- Closes the thrust bearing of a ball-screw actuator and gives the nut its inner end stop.
- Datum: the motor plate's face on the screw's axis; z away from the plate, y toward the motor.
- Bearing 12 × 32 × 15.9: its outer ring stands 12.9 above the datum, give or take a few hundredths. It must not shift under 4.4 kN.
- The plate must stay flat, since it keeps two belt pulleys parallel.
- The case under the plate has M4 threads at (±18.5, −18.5) and (±19, 23.5). Plate and case are 45 wide.
- A 45 mm motor stands at y = 43.48 and slides 0.5 each way along y.
- The 16 mm screw passes through. A buffer ring, 17 to 26 across, lands on the far face, which may stand at most 17 above the datum.
- 48 a year.

The cap has to clamp a ring of varying height without bending the plate. I bore its 32 mm seat to the measured ring, nominally 12.8 deep against 12.9. The cap then meets the ring first, with 0.1 mm still open over the plate. The four screws nip the ring and then draw the cap down flat.

It is milled from 7075-T6, 45 × 50 mm, with its far face at 16 mm. That leaves 3.1 mm over the ring. At 4.4 kN the shear there is 4,400 / (π × 32 × 3.1) = 14 MPa. A 27 mm relief, 0.5 deep, keeps the cap off the inner ring, and a 17.5 mm hole passes the screw and leaves a land for the buffer.

The side toward the motor is scooped out to 46.6 mm, which leaves 0.3 mm when the motor is slid fully in. About 4 mm of wall remains between scoop and bearing seat.

The model, in CadQuery:

```python
"""Bearing cap. The motor plate's face lies at z = 40."""

import cadquery as cq

CLEAR = {3: 3.4, 4: 4.5, 5: 5.5, 6: 6.6, 8: 9.0}
LEAD_IN = 0.4  # chamfer on seats and spigots
UNIT_W = 45
MOTOR_Z = 40
CAP_TOP = 56
UNIT_BEARING, BEARING_Z, RING_RIM = (12, 32, 15.9), 37, 27  # 3201 double-row angular contact; it locates the cap on the plate, and their rims of this bore hold its outer ring
CAP_GAP = 0.1  # the cap's seat is bored to the measured ring, to leave this gap or up to 0.03 less: its screws nip the ring, then draw cap and plate flat on the case
UNIT_BOLTS = [(s * x, y) for s in (-1, 1) for x, y in ((18.5, -18.5), (19, 23.5))]
MOTOR_Y = 43.48  # centre distance of the 174 mm belt
MOTOR_D = 45
BELT_SET = 0.5
SCREW_D = 16

half, low, top = UNIT_W / 2, MOTOR_Z + CAP_GAP, BEARING_Z + UNIT_BEARING[2]

cap = (
    cq.Workplane("XY", origin=(0, 0, low))
    .moveTo(0, (27.5 - half) / 2)
    .rect(UNIT_W, 27.5 + half)
    .extrude(CAP_TOP - low)
    .edges("|Z")
    .fillet(4)
)
cap = cap.moveTo(0, MOTOR_Y).circle((MOTOR_D + 2 * BELT_SET + 0.6) / 2).cutThruAll()  # the motor stands here

# H7 seat with a lead-in
cap = cap.moveTo(0, 0).circle(UNIT_BEARING[1] / 2).cutBlind(top - low)
cap = cap.faces("<Z").edges(cq.selectors.NearestToPointSelector((0, 0, low))).chamfer(LEAD_IN)

cap = cap.moveTo(0, 0).circle(RING_RIM / 2).cutBlind(top + 0.5 - low)
cap = cap.moveTo(0, 0).circle((SCREW_D + 1.5) / 2).cutThruAll()
cap = cap.pushPoints(UNIT_BOLTS).circle(CLEAR[4] / 2).cutThruAll()

result = cap
```
